This is the outboard wall of a gantry's welded end carriage, at the driven wheel. Positions are x from the carriage's middle and z above the floor. The wall carries a welded axle boss with an 80 mm spigot at x 1350, z 277, and a drive seat with a 140 mm spigot at x 1173.3, z 359.6. A gear pair runs between those two centres. Two M8 screws of the axle's keeper sit at x 1398, z 277 ± 48. Four M6 screws of a junction box sit at x 790 ± 85, z 375 ± 90. The top plate's underside is at z 490.5, and 150 mm must stay free below. The wall meets its neighbours at x −1040 and x 1465. A wheel carries up to 34 kN, half of it through this wall, and the post stands at x 529. 24 a year.

The gears' centre distance matters most, so both spigot holes are cut in one plate in one laser set-up. They are 80.4 and 140.4 mm, which lets the turned spigots drop in before welding. Between them 85 mm of plate remains.

The plate is S235, 9.5 mm thick, 2505 mm long and 330 mm high, with its lower edge 160 mm above the floor. Bending is worst at the post: 17 kN × 0.82 m = 13.9 kN m. On this plate alone, without the carriage's top and floor, that is 13.9 kN m / 173 000 mm³ = 80 MPa. At the drive hole the lever is only 177 mm, so the large opening does little harm there.

The keeper's and the junction box's holes are drilled and tapped straight into the plate, which is thick enough for M8 and M6. No nuts are needed inside the closed box.

CAD program (FreeCAD, mm):

```python
"""Outer side."""

import math
import FreeCAD as App
import Part
from FreeCAD import Vector

T10 = 9.53
T13 = 12.7
RAIL_H = 107
RAIL_TOP = T13 + RAIL_H
CARRIAGE_Z0 = 160
CARRIAGE_Z1 = 500
SIDE_L, SIDE_H = 2930, CARRIAGE_Z1 - CARRIAGE_Z0 - T10
BULKHEAD_X = 1040
WHEELBASE = 2700
WHEEL_D = 315
FLATTENING = 0.04  # of tread and rail under two tonnes a wheel
AXLE_Z = RAIL_TOP + WHEEL_D / 2 - FLATTENING
BOSS_SPIGOT = 80
KEEPER_BOLT = 8
KEEPER_HOLES = [(48, -48), (48, 48)]  # from the axle's centre
MODULE = 5
RING_TEETH = 60
PINION_TEETH = 18
MESH, MESH_ANGLE = MODULE * (RING_TEETH + PINION_TEETH) / 2, 25
DRIVE_X = WHEELBASE / 2 - MESH * math.cos(math.radians(MESH_ANGLE))
DRIVE_Z = AXLE_Z + MESH * math.sin(math.radians(MESH_ANGLE))
SEAT_SPIGOT = 140
SPIGOT_PLAY = 0.4
BOX_X = 790
BOX_Z = 375
BOX_HOLES = [(i * 85, j * 90) for i in (-1, 1) for j in (-1, 1)]
SIDES = (-1, 1)


def on_side(x, z):
    """A point of the carriage in its side plate's own coordinates."""
    return x, z - CARRIAGE_Z0 - SIDE_H / 2


AXLE_HOLES = [on_side(side * WHEELBASE / 2, AXLE_Z) for side in SIDES]
SIDE_KEEPER_HOLES = {side: [on_side(side * (WHEELBASE / 2 + x), AXLE_Z + z) for x, z in KEEPER_HOLES] for side in SIDES}
SIDE_BOX_HOLES = [on_side(BOX_X + x, BOX_Z + z) for x, z in BOX_HOLES]
start = -BULKHEAD_X
end = SIDE_L / 2
holes = [(BOSS_SPIGOT + SPIGOT_PLAY, AXLE_HOLES[1:]), (SEAT_SPIGOT + SPIGOT_PLAY, [on_side(DRIVE_X, DRIVE_Z)]),
         (KEEPER_BOLT, SIDE_KEEPER_HOLES[1]), (6, SIDE_BOX_HOLES)]

side = Part.makeBox(end - start, SIDE_H, T10, Vector(start, -SIDE_H / 2, 0))
for diameter, centres in holes:
    for x, y in centres:
        side = side.cut(Part.makeCylinder(diameter / 2, T10 + 2, Vector(x, y, -1)))

result = side
Part.show(result)
```
